Halfway through a two-step battery module, the lower cells' plus tabs have to feed a link that climbs to the upper cells. The same conductor carries a small sensing terminal.

Datum: centre of that terminal's foot, x outwards. The terminal is a 10 mm square post, brazed on at x = 0. The tabs are 48 mm wide and 0.3 mm thick, centred on y = 42, one above and one below the plane z = -7, with flats from x = -20 to -5. They are cranked to suit and welded ultrasonically. The link lands from above on an area 18 mm square, y = -7 to 11, x = -22.5 to -4.5. Plastic ledges grip the back edge at y = 16 and 68. In the same plane another live bar ends at y = -14. A further one stands upright in front, its back face at x = -2, from y = 31 to 53, and reaches down to z = -7. Stay 2.5 mm away from both.

Tabs to link: 120 A, under 3.5 A/mm². Sensing: under 1 A. An insulating collar clamps the conductor behind the terminal, 22 mm wide at most. 1,200,000 a year.

The heavy current here runs sideways, from the tabs to the link, so the leg is sized for it and the upright is not. The leg is 18 mm deep in 2 mm copper: 120 A over 36 mm² is 3.3 A/mm², just inside the limit. Its front edge, at x = -4.5, keeps just 2.5 mm from the live bar in front, so it can't be made deeper that way.

It runs from y = -11 to 70. At one end that leaves 3 mm to the neighbouring bar; at the other it gives 4 mm beyond the tab for the ledge. The link lands on bare, flat copper clear of the tabs, so its weld can be reached from above and below.

The upright carries less than 1 A. It is still 22 mm wide, to give the post a firm seat and fill the width that the collar clamps. It rises from the leg round a bend of 2 mm inside radius, one thickness.

The piece is stamped from strip and bent once. Its flat corners are rounded to 1 mm.

CAD program (CadQuery, mm):

```python
"""Middle busbar. From the lower pair's plus to the sense terminal."""

import math

import cadquery as cq

CELL_T = 6.9
GLUE_T = 0.1
PITCH = CELL_T + GLUE_T
TAB_Y = 42
BAR_T, BAR_R, BAR_W, BAR_CORNER = 2, 2, 22, 1
LEG_L, LEG_W, BAR_REACH = 56, 18, 22.5  # twice the leg's reach in +y from the tabs' middle; its depth; from its back edge to the terminal's seat
HEEL = BAR_R + BAR_T  # outer radius of a bend
POWER_SQ = 14

leg_from = -BAR_W / 2
leg_to = TAB_Y + LEG_L / 2

leg = (
    cq.Workplane("XY", origin=(0, 0, -PITCH))
    .polyline([
        (-BAR_REACH, leg_from),
        (-HEEL, leg_from),
        (-HEEL, BAR_W / 2),
        (LEG_W - BAR_REACH, BAR_W / 2),
        (LEG_W - BAR_REACH, leg_to),
        (-BAR_REACH, leg_to),
    ])
    .close()
    .extrude(BAR_T / 2, both=True)
    .edges("|Z and (<X or >Y)")
    .fillet(BAR_CORNER)
)

bend_z = HEEL - PITCH - BAR_T / 2  # centre of the bend
top = POWER_SQ / 2
diag = math.sqrt(0.5)

upright = (
    cq.Workplane("XZ")
    .moveTo(-HEEL, bend_z - HEEL)
    .threePointArc((-HEEL + HEEL * diag, bend_z - HEEL * diag), (0, bend_z))
    .lineTo(0, top)
    .lineTo(-BAR_T, top)
    .lineTo(-BAR_T, bend_z)
    .threePointArc((-HEEL + BAR_R * diag, bend_z - BAR_R * diag), (-HEEL, bend_z - BAR_R))
    .close()
    .extrude(BAR_W / 2, both=True)
    .edges("|X and >Z")
    .fillet(BAR_CORNER)
)

result = leg.union(upright)
```
